The 10 kV winding of an air-cooled transformer is a stack of 58 flat discs. Eight upright supports round each coil must hold the discs apart and in place. Heights are from the top of the lower end ring.

- Discs: inner radius 214 mm, outer 254 mm, 6.2 mm high. That is the room for a wire 5.6 mm high when bare, with its covering and a little play; the discs are glued into the supports.
- Disc middles: 30 from 26.6 to 322.4 mm and 28 from 336.6 to 612 mm, all at 10.2 mm pitch.
- The supports stand on an insulating cylinder of radius 198 mm, between end rings 636 mm apart. The rings reach radius 262 mm.
- Air must rise behind the discs and pass between them.
- Clamping puts about 1.8 kN on each support, end to end, at radius 235 mm. A short circuit pushes the discs along the coil with up to 7 kN, about 0.9 kN on each support.
- Neighbouring discs differ by up to 400 V, the two groups by 1 kV.
- Discs reach 165 °C; dust is cleaned off once a year.
- 7,200 supports a year.

Each support is one comb with 58 slots, so the spacing of the discs is cut in and does not depend on loose spacers. Glass-polyester laminate resists tracking in dust; it is ordered with a thermal index of 200 °C.

The teeth between discs are 4 mm thick, as the pitch leaves, and 8 mm at the break between the two groups. They reach radius 260 mm, 6 mm past the discs, so the outermost turn lies fully on them.

A comb is 34 mm wide. Eight of them cover 272 mm of the 1,345 mm round the discs' inside, and about four fifths stays open to air.

The slots have round ends, which suit a router cutter and leave no sharp root. Their full height begins 15.3 mm from the back, where a disc's first turn crosses the comb's edges. Behind the slots a spine of 12.2 mm remains. If it took the clamping alone, the mean stress would be 1,800 / (34 × 12.2) = 4.3 MPa, but the load stands 31 mm off its middle and would bend it with a further 1,800 × 31 / (34 × 12.2² / 6) = 66 MPa. That is too much for hot laminate over the years, so the spine must not carry it alone. The load stands over the discs, and passes through them and the teeth: with the push of a short circuit, (1,800 + 900) / (34 × 40) = 2.0 MPa. For this the glue must fill the play in every slot.

The part in build123d (millimetres):

```python
"""Comb. Its back lies on the insulating cylinder at y = 0 and its teeth point to -y; z = 0 is the top of the lower end ring.
A disc's first turn bears where the round end of its slot begins."""

from math import sqrt
from build123d import *

COIL_Z, COIL_H = 325, 680
BARRIER_R = (193, 198)
HV_R = (214, 254)
DISC_H, DISC_GAP, BREAK_GAP = 6.2, 4, 8  # a disc is the plain room of its round-edged wire
DISC_PITCH = DISC_H + DISC_GAP
DISCS = {1: 28, -1: 30}  # above and below the break
BREAK_Z = 676.5  # from the floor, like COIL_Z; balances the ampere-turns against the low-voltage coil inside the cylinder: the axial force of a fault stays under 7 kN on every tap
COMB_W = 34
COMB_R = 260
COMB_DEPTH, COMB_FLOOR = COMB_R - BARRIER_R[1], sqrt(HV_R[0] ** 2 - (COMB_W / 2) ** 2) - BARRIER_R[1]
RING_T = 22
COMB_Z, COMB_L = COIL_Z + RING_T, COIL_H - 2 * RING_T
SIDES = (-1, 1)


def disc_z(half, k):
    """Middle of the k-th disc from the break, in the upper (1) or lower (-1) half."""
    return BREAK_Z + half * (BREAK_GAP / 2 + DISC_H / 2 + k * DISC_PITCH)


COMB_SLOTS = sorted(disc_z(half, k) - COMB_Z for half in SIDES for k in range(DISCS[half]))

with BuildPart() as part:
    with BuildSketch(Plane.YZ):
        Rectangle(COMB_DEPTH, COMB_L, align=(Align.MAX, Align.MIN))
        with Locations(*((-COMB_FLOOR - COMB_DEPTH / 2, z) for z in COMB_SLOTS)):
            SlotCenterToCenter(COMB_DEPTH, DISC_H, mode=Mode.SUBTRACT)
    extrude(amount=COMB_W / 2, both=True)

result = part.part
```
